A slide's carriage has to end its stroke against two fixed bolts, one at each end. This part is on the carriage and takes the blows. Datum: the carriage's flat side, midway between its two screw holes.
- Carriage: two M4 threads 10 mm apart along the stroke, with a 3 mm dowel midway that stands out 4 mm. Each screw grips with an estimated 790 N of friction.
- Bolts: M8 with flat tips about 6.5 mm across, on an axis 6.5 mm out and 4 mm below the screws. At full stroke the tips are 40 mm apart, and the carriage must then travel 20 mm.
- Blow: 1,160 N along the stroke, up to 120 times a minute at each end.
- Room: fixed parts pass 10 mm below the screws. Tooling may sit 7 mm above them. Up to 14 mm out from the carriage.
- Damp workshops; 2,000 a year.

The bolts' 40 mm less the 20 mm of travel gives the length: 20 mm, with both end faces square to the stroke. The section is 12 mm out by 14 mm high, from 8.5 mm below the screws to 5.5 mm above. That covers the bolt's tip fully and clears what passes below and above by 1.5 mm.

A blow spreads over about 33 mm², so 35 MPa. That is low, but it comes again and again on one spot and the end position must not wear, so I mill the part from C45, harden it to 45 HRC and nickel plate it against damp.

The blow is 4 mm below the screws. Each screw sees 580 N along the stroke and 1,160 x 4 / 10 = 464 N across it, together 743 N, against 790 N of grip. That is close, so the dowel backs them up in a ground hole of 3.02 mm, 4.5 mm deep. The screw heads sink into 4.5 mm counterbores.

The model, in FreeCAD:

```python
"""Stopper. Its origin lies on the seating face, midway between the screws."""

import math
import FreeCAD as App
import Part
from FreeCAD import Vector

EDGE = 0.4  # this part's chamfers are half of it
DRILL_POINT = 140
MOUTH = 0.2  # countersink at a hole's mouth, beyond its radius
SKIRT_Z = -3.5  # the stopper's underside, as a height on the carriage
SIDE_PITCH, SIDE_Z = 10, 5  # the screws' spacing, and their height from the same zero as SKIRT_Z; the dowel lies between them
STOPPER_L, STOPPER_T, STOPPER_H = 20, 12, 14
SINK_D, SINK_DEPTH, CLEAR_D = 8, 4.5, 4.5  # for ISO 4762 M4
SLIP_D, SLIP_DEPTH = 3.02, 4.5  # the dowel's hole, here and in the carriage


def tan(degrees):
    return math.tan(math.radians(degrees))


def drilled(d, depth, point=DRILL_POINT, mouth=MOUTH):
    """A drilled hole below z = 0, with its countersink and the drill's point."""
    down = Vector(0, 0, -1)
    sink = Part.makeCone(d / 2 + mouth, d / 2, mouth, Vector(0, 0, 0), down)
    bore = Part.makeCylinder(d / 2, depth - mouth, Vector(0, 0, -mouth), down)
    tip = Part.makeCone(d / 2, 0, d / 2 * tan(90 - point / 2), Vector(0, 0, -depth), down)
    return sink.multiFuse([bore, tip])


stopper = Part.makeBox(STOPPER_L, STOPPER_T, STOPPER_H, Vector(-STOPPER_L / 2, 0, SKIRT_Z - SIDE_Z))
along_y = [e for e in stopper.Edges if abs(e.CenterOfMass.y - STOPPER_T / 2) < 1e-3]
stopper = stopper.makeChamfer(EDGE / 2, along_y)
outer_rim = [e for e in stopper.Edges if abs(e.CenterOfMass.y - STOPPER_T) < 1e-3]
stopper = stopper.makeChamfer(EDGE / 2, outer_rim)

holes = []
for x in (-SIDE_PITCH / 2, SIDE_PITCH / 2):
    holes.append(Part.makeCylinder(CLEAR_D / 2, STOPPER_T, Vector(x, 0, 0), Vector(0, 1, 0)))
    holes.append(Part.makeCylinder(SINK_D / 2, SINK_DEPTH, Vector(x, STOPPER_T, 0), Vector(0, -1, 0)))
holes.append(drilled(SLIP_D, SLIP_DEPTH).rotated(Vector(0, 0, 0), Vector(1, 0, 0), 90))
for hole in holes:
    stopper = stopper.cut(hole)

result = stopper.removeSplitter()
Part.show(result)
```
